- Tells the electrician which circuit a feeder's door belongs to.
- Mounting: flat painted steel door, 2 mm thick, with two holes for 3 mm rivets, 84 mm apart on a level line. Rivet heads are 5.3 mm across.
- Room: 60 mm to either side of the middle between the holes, 25 mm above and 35 mm below.
- Text: two lines of 12 characters, 8 mm high, engraved or printed by the customer.
- Indoor use, wiped with mild cleaners; no load beyond the rivets' clamping.
- 4,000 a year, as cheap as possible.

Twelve characters 8 mm high need about 67 mm, and the rivet heads leave 84 - 5.3 = 78.7 between them. Two lines with a gap take some 20 mm of height. A plate of 95 x 32 holds that with a margin, and stands 5.5 beyond each rivet's centre, so nearly 3 mm of material surrounds the heads.

ABS sheet, 1.5 thick, is cheap, engraves cleanly and lies flat against the door. As the plate has no bends or relief, a steel-rule die cuts outline and holes together, with far less tooling than a mould. Corners of 1 mm leave no sharp points for a cleaning cloth to catch. The holes are 3.1, which lets the rivets in without forcing the plastic.

The model, in build123d:

```python
"""Nameplate."""

from build123d import *

RIVET_HOLE = 3.1
NAMEPLATE = (95, 32, 1.5)
NAMEPLATE_PITCH = 84
CUT = Mode.SUBTRACT


def front(y=0):
    """Sketch in x and z; extrudes toward -y."""
    return Plane.XZ.offset(-y)


def discs(d, centres=((0, 0),), mode=Mode.ADD):
    with Locations(*centres):
        Circle(d / 2, mode=mode)


with BuildPart() as plate:
    with BuildSketch(front()):
        RectangleRounded(*NAMEPLATE[:2], 1)
        discs(RIVET_HOLE, [(way * NAMEPLATE_PITCH / 2, 0) for way in (-1, 1)], CUT)
    extrude(amount=NAMEPLATE[2])

result = plate.part
```
